The side cover of a small indoor tug needs a fixed point near its front, one on each side. Please design the piece that holds the cover off the frame.

The frame there is an upright steel plate, part of a welded and powder-coated structure. At the screw's axis, the cover's inner face is 63.3 mm outboard of the plate. The cover isn't parallel to the plate: it comes closer toward the front, by 0.9°. Its wall is 3 mm thick, with a 5.5 mm hole for an M5 × 10 button-head screw that is removed at every service.

Allow for someone leaning on the cover with 200 N, in any direction. We build 20 carts a year, so 40 pieces.

A cover that comes off at each service wants a metal thread at a fixed distance. I saw 12.7 mm round S235 bar to length, tap one end M5 and weld the other to the frame plate.

The post stands square to the cover, not to the plate, so the screw head and the wall seat flat. Leaning it 0.9° leaves a gap of only 0.2 mm at one side of its foot, which the weld fills. Its length of 63.2 mm allows for that lean.

The thread is 10 mm deep. The screw passes 3 mm of wall and engages 7 mm, so it clamps before it bottoms.

The worst case is 200 N along the wall: 200 × 63 mm = 12.6 N m at the foot. On a 12.7 mm bar that is 63 MPa, well within mild steel.

The part in FreeCAD (millimetres):

```python
"""Cowl stud."""

import math
import FreeCAD as App
import Part
from FreeCAD import Vector

PLATE = 4.76
TUBE_W = 25.4
ROUND = 12.7  # steel rod
PITCH = {3: 0.5, 4: 0.7, 5: 0.8, 6: 1, 8: 1.25, 12: 1.75, 16: 2}  # ISO 261 coarse
WALL, DRAFT = 3, 3  # covers
COWL_REAR = -296
COWL_SIDES = {-320: [(139.5, 192), (128.8, 220)], 240: [(131, 185), (130.4, 190)]}  # x: lower and upper edge of the crease (y, z)
COWL_TABS, COWL_TAB_Y, COWL_STUD_AT = (215, 305), 83, (190, 114)  # screws in the rear wall (z) and in the side (x, z)
RAIL_Y = 48
RAIL_OUT = RAIL_Y + TUBE_W / 2
CHEEK_OUT = RAIL_OUT + PLATE
POST_THREAD = 10


def sin(a):
    return math.sin(math.radians(a))


def cos(a):
    return math.cos(math.radians(a))


def tan(a):
    return math.tan(math.radians(a))


def bore(shape, d, start, way, length, point=False):
    """Cuts a hole from start along way; point: it ends in a drill's cone."""
    shape = shape.cut(Part.makeCylinder(d / 2, length, start, way))
    if point:
        end = start + Vector(way).normalize() * length
        shape = shape.cut(Part.makeCone(d / 2, 0, d / 2 / tan(59), end, way))
    return shape


def tapped(shape, d, start, way, depth):
    """Cuts a blind tapped hole: the thread at its major diameter, the drill three pitches deeper."""
    shape = bore(shape, d, start, way, depth)
    return bore(shape, d - PITCH[d], start, way, depth + 3 * PITCH[d], point=True)


def cowl_seats():
    """Where the cowl's inside rests on its two tabs and on its stud: a point and the wall's outward normal."""
    tabs = [(Vector(COWL_REAR + WALL + COWL_TAB_Y * tan(DRAFT), COWL_TAB_Y, z), Vector(-cos(DRAFT), sin(DRAFT), 0)) for z in COWL_TABS]
    (x0, ((y0, _), _)), (x1, ((y1, _), _)) = COWL_SIDES.items()
    (x, z), slope = COWL_STUD_AT, (y1 - y0) / (x1 - x0)
    return tabs + [(Vector(x, y0 + slope * (x - x0) - WALL, z), Vector(-slope, 1, 0).normalize())]


def cowl_stud_length():
    """From the cheek to the cowl; the stud stands square to the cowl's side."""
    seat, normal = cowl_seats()[-1]
    return round(seat.y - CHEEK_OUT - normal.x * ROUND / 2, 1)


length = cowl_stud_length()

stud = Part.makeCylinder(ROUND / 2, length)
stud = tapped(stud, 5, Vector(0, 0, length), Vector(0, 0, -1), POST_THREAD)

result = stud
Part.show(result)
```
